When the frame of a vacuum lifter is swung upright by hand, something must stop it just after its latch lines up, between 0.1 and 0.5 degrees past 90. Seen with the frame's head plate level, the plate's top lies 50 mm below the tilt axis, and at 90 degrees the lift bar lies level above it, its underside 20 mm above the axis, 60 mm wide with 8 mm corner radii; the stop can stand from 65 to 90 mm behind the axis, clear of screw recesses that reach 63 mm. A push of 250 N at the frame's edge, 0.73 m from the axis, is the load, and 200 stops a year are needed.

The hand push gives 250 x 0.73 = 183 N m, or 2.2 kN at 84 mm from the axis. A plain block carries that easily: on 40 x 12 mm the mean is under 5 MPa, and as the bar lands on the far edge, 6 mm off the block's middle, the peak is four times that mean, about 18 MPa. So I saw it from S355 flat bar and weld it to the plate.

Height is the only size that matters. From plate to bar is 50 + 20 = 70 mm at exactly 90 degrees. A block 69.6 mm high leaves 0.4 mm, which closes at its far edge, 84 mm from the axis, after about 0.3 degrees. The 0.1 to 0.5 degrees allow a gap of 0.15 to 0.73 mm there, but a 60 mm tube may be 0.6 mm off size, and welding shifts the bar and the axis too. So I saw the block 1 mm long, measure the room between plate and bar at that edge with the frame latched upright, and grind the block's foot until it is 0.4 mm shorter than that room, before it is welded.

The block spans 72 to 84 mm behind the axis, 9 mm clear of the screw recesses. Its 40 mm width lands inside the 44 mm flat between the bar's rounded corners. The sawn edges are tumbled. The block is welded bare, since zinc would give off harmful fume and make the weld porous, and gets a zinc-rich paint afterwards.

The part in OpenSCAD (millimetres):

```openscad
/*
Stop block. The origin is the middle of its foot on the head plate, 78 mm behind the tilt axis; Z points up to the bar.

HOUSING_TOP and PIVOT_Z are heights above the lifter's suction face. BAR_Y is the bar's middle, before the axis, when the frame is flat.
*/

$fn = 96;

HOUSING_TOP = 130;
HEAD_T = 25;
HEAD_TOP = HOUSING_TOP + HEAD_T;
PIVOT_Z = 205;
OVERRUN = 0.3;  // degrees past upright at which the bar meets the block
STOP_W = 40;
STOP_T = 12;
STOP_Y = 78;
BAR = 60;
BAR_Y = -50;
STOP_H = round(10 * (PIVOT_Z - BAR_Y - BAR / 2 - HEAD_TOP - (STOP_Y + STOP_T / 2) * tan(OVERRUN))) / 10;

module block() {
    translate([-STOP_W / 2, -STOP_T / 2, 0])
        cube([STOP_W, STOP_T, STOP_H]);
}

block();
```
